Below the worktop of a play kitchen a rail carries four control knobs and the upper hinges of two cupboard doors. Measure from its lower edge, front face and middle.
- It fits between two 9 mm uprights 271 mm apart. Each is drilled for two 3 x 25 mm screws, 13 and 31 mm up and 6 mm behind the front. A ledge below and the worktop above are 39 mm apart.
- Door pins, 5 mm thick, enter 5.9 mm from below, 128 mm either side of the middle and 7 mm behind the front. Each can push with 324 N.
- The shut doors' inner faces are 12 mm behind the front. Two catches in that plane are screwed to the rail, 13 mm either side of the middle. They are 12 mm thick, each with holes 9.5 and 27.5 mm up for 2.9 x 19 mm screws.
- Each 24 mm knob turns on a nylon sleeve, 6 mm thick and 12 mm long, with a 9 x 0.8 mm washer behind it. Felt under the knob is squeezed to 1.7 mm.
- Scale marks must survive wiping.
- 20,000 a year.

The door pins decide the thickness. A 5.4 mm hole centred 7 mm behind the front would break out of a 9 mm board. At 12 mm it keeps 4.3 mm in front and 2.3 mm behind, and the rail's back lies level with the doors' inner faces, so the catches screw on flat. Beech is chosen over MDF for these thin walls. The piece is routed from strip, with the grain along its length, and painted.

Each knob hole is 6.4 mm wide, with a 10 mm seat 1.7 mm deep at the back for the washer. The sleeve is then 12 - 10.3 = 1.7 mm longer than its hole, which is the felt's gap.

Two pilots in each end take screws through the uprights. The lower one is 13 mm up, about 5 mm clear of the pin hole. The scales are engraved 0.8 mm deep, so wiping can't remove them.

CAD program (CadQuery, mm):

```python
"""Fascia. It lies on its back: z = 0 is the back face and z = 12 the front; x and y start from the middle, with y up."""

import cadquery as cq

T = 9  # board thickness
EDGE_R, CORNER_R = 1, 1.5  # eased edges, outer corners of an outline
CUPBOARD_W = 131  # clear opening
FASCIA_H = 39
FASCIA_T = 12  # a beech rail, since two pivots stand in its edge
FASCIA_L = 2 * CUPBOARD_W + T
PILOT_D = 2.1
PILOT_SPARE = 0.6
BODY_SCREW = 25
CATCH_SCREW = 19
FASCIA_SCREW_ZS = (13, 31)
RUNNING_FIT = 0.4
SLEEVE_D = 6
SLEEVE_L = 12
WASHER_SEAT_D = 10
FELT_GAP = 1.7
PIVOT_IN = 7.5
PIVOT_Y = 7  # pins stand back from the boards' front edges
PIN_D = 5
PIVOT_DEEP = 7
MAGNET_IN = 8.5
TAB_T = 12
TAB_SCREW_YS = (18, 36)
KNOB_XS = (-96.5, -42, 42, 96.5)
TICKS, TICK_R, TICK_L, TICK_W, TICK_DEEP = 12, 14.5, 3, 1, 0.8
DASH_R, DASH_L, DASH_FROM, DASH_STEP, DASH_GROWTH = 16.8, 2.4, 150, 15, 0.12
DASHES = [(DASH_FROM + i * DASH_STEP, TICK_W + i * DASH_GROWTH) for i in range(TICKS - 1)]  # angle, width
END_TICK = DASH_FROM + len(DASHES) * DASH_STEP  # a thin stroke ends each heat scale

# eased rail, with the knobs' sleeves and washer seats let in from the back
fascia = (
    cq.Workplane("XY")
    .box(FASCIA_L, FASCIA_H, FASCIA_T, centered=(True, True, False))
    .edges("|Z")
    .fillet(CORNER_R)
    .faces("|Z")
    .edges()
    .fillet(EDGE_R)
    .faces("<Z")
    .workplane(origin=(0, 0, 0))
    .pushPoints([(x, 0) for x in KNOB_XS])
    .cboreHole(SLEEVE_D + RUNNING_FIT, WASHER_SEAT_D, FASCIA_T + FELT_GAP - SLEEVE_L)
)

# pilots for the body's screws, in both ends
end_pilots = (
    cq.Workplane("YZ", origin=(-FASCIA_L / 2, 0, FASCIA_T / 2))
    .pushPoints([(z - FASCIA_H / 2, 0) for z in FASCIA_SCREW_ZS])
    .circle(PILOT_D / 2)
    .extrude(BODY_SCREW + PILOT_SPARE - T)
)
fascia = fascia.cut(end_pilots).cut(end_pilots.mirror("YZ"))

# pilots for the magnet tabs' screws, in the back
tab_pilots = (
    cq.Workplane("XY")
    .pushPoints([(s * (T / 2 + MAGNET_IN), y - MAGNET_IN - FASCIA_H / 2) for s in (-1, 1) for y in TAB_SCREW_YS])
    .circle(PILOT_D / 2)
    .extrude(CATCH_SCREW + PILOT_SPARE - TAB_T)
)
fascia = fascia.cut(tab_pilots)

# door pivots, in the lower edge
pivots = (
    cq.Workplane("XZ", origin=(0, -FASCIA_H / 2, 0))
    .pushPoints([(s * (FASCIA_L / 2 - PIVOT_IN), FASCIA_T - PIVOT_Y) for s in (-1, 1)])
    .circle((PIN_D + RUNNING_FIT) / 2)
    .extrude(-PIVOT_DEEP)
)
fascia = fascia.cut(pivots)

# scales around the knobs, in the front
for x in KNOB_XS[2:]:
    ticks = (
        cq.Workplane("XY", origin=(x, 0, FASCIA_T))
        .polarArray(TICK_R, 0, 360, TICKS)
        .slot2D(TICK_L, TICK_W)
        .extrude(-TICK_DEEP)
    )
    fascia = fascia.cut(ticks)

for x in KNOB_XS[:2]:
    front = cq.Workplane("XY", origin=(x, 0, FASCIA_T))
    fascia = fascia.cut(front.polarArray(DASH_R, END_TICK, 360, 1).slot2D(TICK_L, TICK_W).extrude(-TICK_DEEP))
    for angle, width in DASHES:
        dash = (
            front.polarArray(DASH_R, angle, 360, 1)
            .rect(width, DASH_L)
            .extrude(-TICK_DEEP)
            .edges("|Z")
            .fillet(0.4)
        )
        fascia = fascia.cut(dash)

result = fascia
```
